The telescopic legs of our sewer crawler have a hand hole, through which the fitter reaches a motor's lead. It needs a cover that keeps stones out; water may pass.

The hole is 24 x 50 mm, in a flat recess 36 wide, 178 long and 1 deep, with 5 mm corner radii. The hole's centre lies 57.3 from one end of the recess. M3 threads are at ±12 across and ±51 along from that centre, in 2 mm of aluminium. The tube slides inside a larger one, with 9 mm between the recessed side and the outer tube's wall.

There is no load beyond knocks from grit. We need 160 a year, and they come off only for service.

Nothing here needs more than a flat sheet, so the cover is laser-cut from 5052-H32, which resists the wet and matches the aluminium under it.

At 1 mm thick it fills the recess flush. Only the screw heads stand out, well inside the 9 mm to the outer tube. It is 35.4 wide, which leaves 0.3 each side. The length of 114 puts 6 mm of sheet beyond the screws and ends 0.3 short of the recess's near end. The rest of the recess stays open.

The corners have the recess's own 5 mm radius. Holes of 3.4 let the four M3 screws find their threads. The sheet overlaps the hand hole by 32 at each end and by 5.7 at the sides.

The model, in CadQuery:

```python
"""Stage cover."""

import cadquery as cq

CLEARANCE = {1.6: 1.8, 2: 2.4, 2.5: 2.9, 3: 3.4, 4: 4.5, 5: 5.5, 6: 6.6, 10: 10.5}  # ISO 273
PANEL_W = 36
COVER_L = 114
COVER_T = 1
COVER_SCREWS = [(x, y) for x in (-12, 12) for y in (-51, 51)]


def make_stage_cover():
    return (
        cq.Workplane("XY")
        .rect(PANEL_W - 0.6, COVER_L)
        .extrude(COVER_T)
        .edges("|Z")
        .fillet(5)
        .faces(">Z")
        .workplane(origin=(0, 0, COVER_T))
        .pushPoints(COVER_SCREWS)
        .hole(CLEARANCE[3])
    )


result = make_stage_cover()
```
